Each leg of our spraying drone needs a fitting that holds it to the body's bottom plate. The datum is the point where the leg's axis meets the plate's underside. The leg slopes outward by 22° from vertical, in the plane of x.

The plate is 3 mm thick, with four 4.5 mm holes at x ±22, y ±7 mm. The leg is a 20 mm tube of 1 mm wall, with a 4.2 mm hole through it along y, 39 mm down the axis and 27 mm from its top end. Some 20 mm under the plate, the fitting passes through the body's shell by an opening of 29.4 x 25.4 mm (the short way along y) with corners of 2.1 mm radius, square to the leg; don't touch its edges.

A hard landing pushes up with 470 N at the foot, 391 mm below the plate and 158 mm outward. Bent legs get changed in a workshop. Expect mud and fertiliser. 1,200 a year.

The landing puts 470 N x 0.158 m = 74 N m into the plate, so the fitting wants a long foot in the plane of the slope. The flange is 56 x 24 mm and 8 mm thick. With screws 44 mm apart, each of the two on the pulled side takes about 840 N, well within an M4. The screws come down through the plate into tapped holes.

The socket leans 22° and is 54 mm long. Its 20.1 mm bore starts 12 mm down and grips 42 mm of leg, and an M4 cross bolt holds the leg, so a bent one pulls out. Where it passes the shell it is a 28 x 24 mm block, 0.7 mm clear along its sides. At the opening's rounded corners sharp edges would be only 0.12 mm clear and would touch if the shell sat slightly off, so the block's four long edges are rounded to 1.4 mm, which leaves 0.7 mm all round. The rounding runs on along the flange's lower long edges. Below that it is a 27 mm round with flats for the bolt's head and nut. There 69 N m on about 1,320 mm³ gives 52 MPa.

I mill it from 6061 in one piece, with 3.2 mm radii where socket and flange meet, and anodise it.

CAD program (FreeCAD, mm):

```python
"""Leg socket. The origin lies where the leg's axis meets the underside of the bottom plate."""

import FreeCAD as App
import Part
from FreeCAD import Vector

BOND = 0.1  # play of a bonded or sliding seat, on the diameter
LEAD_IN = 0.5
PEG_HOLE = 4.2  # lets the M4 cross bolt through
LEG_D = 20
SPLAY = 22
LEG_FLANGE, LEG_SOCKET_D, LEG_SOCKET_L, LEG_SOCKET_STEP, LEG_SOCKET_FLOOR, LEG_BOLT_S = (56, 24, 8), 27, 54, 28, 12, 39
LEG_SCREWS = [(x, y) for x in (-22, 22) for y in (-7, 7)]
BLOCK_ROUND = 1.4  # keeps the block's long edges 0.7 clear of the 2.1 corners of the shell's opening


def lead_in(d, mouth):
    """The chamfer at the mouth of a bore."""
    return Part.makeCone(d / 2 + LEAD_IN, d / 2 - LEAD_IN, 2 * LEAD_IN, mouth)


LEG_AXIS = App.Placement(Vector(0, 0, 0), App.Rotation(Vector(0, 1, 0), -SPLAY))
leg_dir = LEG_AXIS.Rotation.multVec(Vector(0, 0, 1))

length, width, thickness = LEG_FLANGE
block_w = LEG_SOCKET_D + 1

# Slanted block, cut off level with the top of the flange
block = Part.makeBox(block_w, width, 2 * LEG_SOCKET_STEP, Vector(-block_w / 2, -width / 2, -LEG_SOCKET_STEP))
block = block.transformed(LEG_AXIS.toMatrix())
block = block.cut(Part.makeBox(200, 200, 100, Vector(-100, -100, 0)))
flange = Part.makeBox(length, width, thickness, Vector(-length / 2, -width / 2, -thickness))
socket = flange.fuse(block).removeSplitter()

# Inner corners between block and flange
corners = [
    e for e in socket.Edges
    if abs(e.CenterOfMass.z + thickness) < 0.01
    and abs(e.CenterOfMass.y) < 0.01
    and abs(e.CenterOfMass.x) < length / 2 - 1
]
socket = socket.makeFillet(3.2, corners)

long_edges = [
    e for e in socket.Edges
    if isinstance(e.Curve, Part.Line) and abs(e.Curve.Direction.dot(leg_dir)) > 0.9999
]
socket = socket.makeFillet(BLOCK_ROUND, long_edges)  # runs on along the flange's lower edges

# Round lower end, flattened to the width of the flange
collar_h = LEG_SOCKET_L - LEG_SOCKET_STEP
collar = Part.makeCylinder(LEG_SOCKET_D / 2, collar_h, Vector(0, 0, -LEG_SOCKET_L))
collar.rotate(Vector(0, 0, 0), Vector(0, 0, 1), 90)  # turns the seam onto a side that is cut off
collar = collar.common(Part.makeBox(block_w, width, collar_h, Vector(-block_w / 2, -width / 2, -LEG_SOCKET_L)))
socket = socket.fuse(collar.transformed(LEG_AXIS.toMatrix())).removeSplitter()

# Bore for the leg and hole for the cross bolt
mouth = Vector(0, 0, -LEG_SOCKET_L)
leg_holes = [
    Part.makeCylinder((LEG_D + BOND) / 2, LEG_SOCKET_L - LEG_SOCKET_FLOOR, mouth),
    lead_in(LEG_D + BOND, mouth),
    Part.makeCylinder(PEG_HOLE / 2, width + 2, Vector(0, -width / 2 - 1, -LEG_BOLT_S), Vector(0, 1, 0)),
]
for hole in leg_holes:
    socket = socket.cut(hole.transformed(LEG_AXIS.toMatrix()))

screw_depth = thickness + 3
for x, y in LEG_SCREWS:
    socket = socket.cut(Part.makeCylinder(2, screw_depth, Vector(x, y, -screw_depth)))

result = socket.removeSplitter()
Part.show(result)
```
